This part is the middle of a servo motor's case: it joins the front cap to the rear housing and holds the stator stack. We need 500 a year.

Measure from its front end. The cap enters there with a spigot 52.98 mm across and 2 mm long, which centres the rotor in a 0.1 mm air gap. The laminated steel stack, ground to 53.98 mm outside, starts at 7 mm and runs on past the shell. The rear housing butts against the shell at 52.5 mm. Cap and housing are both 57 mm across, and a saddle of that diameter lies over the rear part, so the outside must be flush.

The stack must stay fast and earthed against 0.92 N m, also when the case runs 80 K above room temperature. Its bore is honed after it is in. The case stands in dust and oil mist.

The wall can only be about 1.5 mm, so there is no room for screws or keys. A shrink fit holds the stack and earths it. The seat is 53.92 mm, 0.06 mm under the stack. Warmed to 200 °C, the shell grows about 0.12 mm and slips on.

Mild steel expands like the stack; aluminium would lose about 0.05 mm of that grip over 80 K. On a rigid stack the ring would see 210,000 × 0.06/54 = 233 MPa. The stack yields a little, which leaves about 175 MPa, against 235 MPa at yield. The fit therefore needs close tolerances.

The shell is turned from tube. Spigot bore (53 mm) and seat are cut in one chucking, so that the cap and the stack share an axis. The spigot bore runs to 7 mm, where the step to the seat marks the stack's start. Ends have 0.3 mm chamfers as lead-ins, and the outside is painted.

The model, in FreeCAD:

```python
"""Stator shell."""

import FreeCAD as App
import Part
from FreeCAD import Vector

LEAD = 0.3  # lead-in of bores, spigots and shaft ends
CLOSE = 0.02  # play of the cap's spigot in the shell, and of the stack in the rear housing
SHRINK = 0.06  # the shell on the ground stator stack
BODY_D = 57
SHELL_X, HOUSING_X = 10, 62.5
INNER_D, STATOR_D = 53, 54  # spigot bore, and the rear housing's bore round the stack
STACK_D = STATOR_D - CLOSE
SHELL_SEAT_D = STACK_D - SHRINK
STACK_X = 17


def step(d, z0, z1):
    """A round step from z0 to z1."""
    return Part.makeCylinder(d / 2, z1 - z0, Vector(0, 0, z0))


def rims(body, *rings):
    """The round edges about the z axis, each given by diameter and height."""
    about_z = [e for e in body.Edges if isinstance(e.Curve, Part.Circle)]
    return [e for e in about_z for d, z in rings if abs(2 * e.Curve.Radius - d) < 1e-3 and abs(e.Curve.Center.z - z) < 1e-3]


length = HOUSING_X - SHELL_X
shell = step(BODY_D, 0, length)
shell = shell.cut(step(INNER_D, 0, length))
shell = shell.cut(step(SHELL_SEAT_D, STACK_X - SHELL_X, length))
shell = shell.makeChamfer(LEAD, rims(shell, (BODY_D, 0), (BODY_D, length), (INNER_D, 0), (SHELL_SEAT_D, length)))

result = shell
Part.show(result)
```
